Eight of these are needed a year, for the wheels of a field rover. The hub joins two aluminium wheel discs to a driven steel axle and keeps the bearings apart.

Requirements, measured from the wheel's mid-plane:

- Axle: 15 mm in diameter, straight through, with a 5 mm cross hole at 58 mm for a spring pin.
- Bearings: the inner rings of two 6002 face the hub at ±65 mm. Their shoulders are 20.4 mm in diameter, and the hub may not touch the seals outside them.
- Discs: 2 mm thick, inner faces at ±42 mm, fixed to the hub for good. Their centre holes can be cut to suit.
- Screws and a key pass through the discs at a radius of 25.4 mm, in 15 mm holes; keep within 17 mm of the axis.
- Torque: 25 N m at peak, either way.

A turned sleeve does all three jobs. It is 130 mm long, so it fills the space between the bearings. Its last millimetre at each end is only 20 mm in diameter and presses on the inner ring alone.

The middle 84 mm is 26 mm in diameter and steps down to 24 mm. The two steps stop the discs at ±42 mm and hold them square for welding, so no jig has to set their distance. 6061 welds to the discs. The 15 mm bore is reamed afterwards, since welding draws it out of round.

The pin crosses at 58 mm, outside the disc, where it can be driven. At peak torque it pushes with 25 N m / 19.5 mm = 1,280 N on each 4.5 mm wall. Over 22.5 mm² that is 57 MPa, which the alloy carries even when softened by the weld.

CAD program (CadQuery, mm):

```python
"""Wheel hub."""

import cadquery as cq

LEAD_IN = 0.5
DISC_Z = 42
FORK_GAP = 130
AXLE_D = 15
HUB_D, HUB_PIN_D, HUB_PIN_Z = 24, 5, 58

NOSE_D, NOSE_LENGTH = 20, 1
END_Z = FORK_GAP / 2
NOSE_Z = END_Z - NOSE_LENGTH

# The upper half of the section (radius, z), from the middle of the hub to the bore
upper = [
    (HUB_D / 2 + 1, DISC_Z),
    (HUB_D / 2, DISC_Z),
    (HUB_D / 2, NOSE_Z - LEAD_IN),
    (HUB_D / 2 - LEAD_IN, NOSE_Z),
    (NOSE_D / 2, NOSE_Z),
    (NOSE_D / 2, END_Z),
    (AXLE_D / 2 + LEAD_IN, END_Z),
    (AXLE_D / 2, END_Z - LEAD_IN),
]
lower = [(r, -z) for r, z in reversed(upper)]

hub = (
    cq.Workplane("XZ")
    .polyline(upper + lower)
    .close()
    .revolve(360, (0, 0, 0), (0, 1, 0))
)

# Pin hole across both walls
pin_hole = (
    cq.Workplane("YZ", origin=(0, 0, HUB_PIN_Z))
    .circle(HUB_PIN_D / 2)
    .extrude(HUB_D, both=True)
)

result = hub.cut(pin_hole)
```
